This cover hides the outer part of a lift column and rides up and down with its deck, while a fixed sheet sleeve, 198 mm across and 372 mm lengthwise, stays inside it. The deck's head has two hanging ends, 396 mm apart over their outer faces, with M8 threads on the column's axis 145 mm below the head's top, and 72 mm outward 35 mm below it. Over the travel, the sleeve's upper edge lies between 120 and 220 mm below the head's top. The fixed top plate comes as near as 267 mm, and fingers must not be trapped there. A separate panel closes the column from 50 mm inward of the axis. Outward there is room for 140 mm; 160 covers a year.

Two limits set the length. At full height the sleeve's edge is 220 mm below the head, and the cover must still overlap it. At the bottom a 25 mm gap for fingers has to remain over the top plate, so the cover may reach 242 mm. Its lower edge is 240 mm down: 20 mm of overlap when raised, 27 mm of gap when lowered.

The shape is a U of 2 mm DC01, laser-cut and bent twice. It is 400 mm wide outside, so its legs lie flat on the head's 396 mm ends. The outer face stands 105 mm from the axis, which leaves 4 mm between the sheet and the sleeve. The legs reach back to 49.75 mm inward, which leaves half of a 0.5 mm seam. Each leg has two 9 mm holes for the M8 screws, enough to stop it rattling, and it pulls off outward once they are out.

The model, in CadQuery:

```python
"""Column cover, about the column's axis; +x points outward. z is measured up from the floor, with the deck 40 mm above its lowest position, where the head's top lies at HEAD_TOP."""

import cadquery as cq

COLUMN = (210, 400)
COLUMN_SHEET = 2
COLUMN_BOTTOM = 420  # lowered, it leaves room for a finger over the top plate
COLUMN_SCREW_Z = 515
COLUMN_TOP_SCREWS, COLUMN_SEAM = [(x, 625) for x in (-72, 72)], -50
DECK_TOP = 700
BEAM = (110, 40)
HEAD_TOP = DECK_TOP - BEAM[1]
CLEAR = {3: 3.4, 4: 4.5, 5: 5.5, 6: 6.6, 8: 9, 10: 11, 12: 13.5, 16: 17.5}


def channel(width, depth, height, t):
    """A bent U of sheet t thick, with its open side on x = 0, its back towards +x and bends of inside radius t."""
    outside = (
        cq.Workplane("XY")
        .box(depth, width, height, centered=(False, True, False))
        .edges("|Z and >X")
        .fillet(2 * t)
    )
    inside = (
        cq.Workplane("XY")
        .box(depth - t, width - 2 * t, height, centered=(False, True, False))
        .edges("|Z and >X")
        .fillet(t)
    )
    return outside.cut(inside)


start = COLUMN_SEAM + 0.25
shell = channel(
    COLUMN[1], COLUMN[0] / 2 - start, HEAD_TOP - 1 - COLUMN_BOTTOM, COLUMN_SHEET
).translate((start, 0, COLUMN_BOTTOM))

screws = (
    cq.Workplane("XZ")
    .pushPoints([(0, COLUMN_SCREW_Z), *COLUMN_TOP_SCREWS])
    .circle(CLEAR[8] / 2)
    .extrude(COLUMN[1], both=True)
)

result = shell.cut(screws)
```
